- Weatherproof body of a twin-camera head on an outdoor robot.
- Datum: front end, centre plane, underside.
- A front plate with two 68 mm windows, 37 to each side and 59 up, is bonded on and must be located.
- The rear plate comes off; the cameras, 104 mm long, leave that way. A network switch sits 176 back.
- A 96 × 180 mm camera plate lies on the floor. Four M5 screws, 19 to each side, 77 and 137 back, clamp it and this part to the yoke below. They are driven from above.
- A 3 mm lead enters from below, 107 back, through a seal for a 10 mm hole.
- A sun hood, 188 wide, is screwed on top at 40 and 175 back.
- Load: a 200 N push. IP54. 150 a year.

The section is the same from front to back, so it suits an extruded profile, sawn to 208 mm. Milling it from solid would start with an 11 kg block for a part of about 1 kg. One die is affordable; a casting would still need both ends machined.

The profile is 164 mm wide and 123 high, with 3 mm walls. That leaves 11 mm beside the windows. The roof is arched to shed rain, and the lower corners are cut away beside a flat floor for the camera plate. Four lugs run along the inside. At the back they take M3 threads for the removable plate. At the front, two diagonal ones take 3 mm pins that locate the bonded plate. A rib under the roof gives the hood's M4 screws enough thread.

Four 10 mm holes in the roof let a key reach the yoke's screws. The hood hides them but stands 5.5 mm clear of the roof, so a rubber plug must close each one for IP54. The floor has countersunk holes for the cameras and the switch.

The part in FreeCAD (millimetres):

```python
"""Head housing."""

import math
import FreeCAD as App
import Part
from FreeCAD import Vector

PITCH = {3: 0.5, 4: 0.7, 5: 0.8, 6: 1, 8: 1.25, 10: 1.5, 12: 1.75}
CLEAR = {3: 3.4, 4: 4.5, 5: 5.5, 6: 6.6, 8: 9, 10: 11, 12: 12.5}
SIDES = (1, -1)
PAN_Y = 108
HEAD_Z, HEAD_TOP, HEAD_HALF, HEAD_WALL = 1470, 1593, 82, 3
HEAD_CHAMFER, HEAD_CROWN, HEAD_Y = (53, 19), 158, (1, 209)
HEAD_LUGS = [(s * x, z) for s in SIDES for x, z in ((75, 23), (75, 96))]
HEAD_SCREWS, ACCESS_HOLE = [(s * 19, y) for s in SIDES for y in (-30, 30)], 10  # they are driven from above, through holes under the hood
LENS_X = 37
CAMERA_SCREWS = [(s * LENS_X, y) for s in SIDES for y in (20, 40)]  # ahead of the yoke, where a driver reaches them
LEAD_HOLE = 10
HEAD_SWITCH_Y = 176
SWITCH_SCREWS = [(s * 12, HEAD_SWITCH_Y) for s in SIDES]
FACE_PINS, FACE_PIN = HEAD_LUGS[::3], (3, 10)  # they locate the face for bonding
FACE_PIN_DEEP = 6
HOOD_SCREWS = (40, 175)
UP, DOWN = Vector(0, 1, 0), Vector(0, -1, 0)
FORWARD, BACK = Vector(0, 0, 1), Vector(0, 0, -1)


def both(half):
    """A closed outline from its right half."""
    return [*half, *[(-p[0], *p[1:]) for p in reversed(half) if p[0]]]


def bores(points, direction, d, deep, start=5):
    """Cutters along the direction from each point, from a little before it."""
    return [Part.makeCylinder(d / 2, start + deep, p - direction * start, direction) for p in points]


def blind_threads(points, direction, d, deep):
    """Cutters for tapped holes, with the core hole three pitches deeper."""
    return bores(points, direction, d, deep, 0.01) + bores(points, direction, d - PITCH[d], deep + 3 * PITCH[d], 0.01)


def countersunk(points, direction, d):
    """Cutters for ISO 10642 heads."""
    wide, narrow = 1.12 * d + 0.01, CLEAR[d] / 2
    heads = [Part.makeCone(wide, narrow, wide - narrow, p - direction * 0.01, direction) for p in points]
    return heads + bores(points, direction, CLEAR[d], 6, 0.01)


HEAD_LONG, HEAD_HIGH = HEAD_Y[1] - HEAD_Y[0], HEAD_TOP - HEAD_Z
SLED_SCREWS = [(x, PAN_Y - HEAD_Y[0] + y) for x, y in HEAD_SCREWS]


def round_upright(solid, radius):
    """The prism with its edges along z rounded."""
    return solid.makeFillet(radius, [e for e in solid.Edges if e.BoundBox.ZLength > 1])


def head_block(inset=0):
    """The full length of the head's section, moved inwards by the inset."""
    half = HEAD_HALF - inset
    eave = HEAD_HIGH - HEAD_CROWN + math.sqrt((HEAD_CROWN - inset) ** 2 - half ** 2)
    slope = math.atan2(HEAD_CHAMFER[1], HEAD_HALF - HEAD_CHAMFER[0])
    shoulder = HEAD_CHAMFER[1] + inset * math.tan((math.pi / 2 - slope) / 2)
    floor = HEAD_CHAMFER[0] - inset * math.tan(slope / 2)
    points = [Vector(x, y, 0) for x, y in both([(half, eave), (half, shoulder), (floor, inset)])]
    crown = Part.Arc(points[-1], Vector(0, HEAD_HIGH - inset, 0), points[0]).toShape()
    outline = Part.Wire(Part.makePolygon(points).Edges + [crown])
    return round_upright(Part.Face(outline).extrude(Vector(0, 0, -HEAD_LONG)), 4 - inset)


def head_body():
    lugs = [Part.makeCylinder(5.2, HEAD_LONG, Vector(x, y, -HEAD_LONG)) for x, y in HEAD_LUGS]  # screw lugs
    rib = Part.makeBox(12, 7, HEAD_LONG, Vector(-6, HEAD_HIGH - 8, -HEAD_LONG))  # rib for the hood's screws
    shell = head_block().cut(head_block(HEAD_WALL))
    return shell.fuse(lugs + [round_upright(rib, 1.5)]).removeSplitter()


def make_head_housing():
    part = head_body()
    part = part.cut(blind_threads([Vector(x, y, -HEAD_LONG) for x, y in HEAD_LUGS], FORWARD, 3, 9))
    part = part.cut(bores([Vector(x, 0, -y) for x, y in SLED_SCREWS], UP, CLEAR[5], 4)
                    + bores([Vector(0, 0, HEAD_Y[0] - PAN_Y)], UP, LEAD_HOLE, 4))
    part = part.cut(countersunk([Vector(x, 0, -y) for x, y in CAMERA_SCREWS + SWITCH_SCREWS], UP, 3))
    part = part.cut(bores([Vector(x, y, 0) for x, y in FACE_PINS], BACK, FACE_PIN[0] - 0.03, FACE_PIN_DEEP))
    part = part.cut(bores([Vector(0, HEAD_HIGH, -y) for y in HOOD_SCREWS], DOWN, 4, 9))
    part = part.cut(bores([Vector(x, HEAD_HIGH, -y) for x, y in SLED_SCREWS], DOWN, ACCESS_HOLE, 9))
    return part.removeSplitter()


result = make_head_housing()
Part.show(result)
```
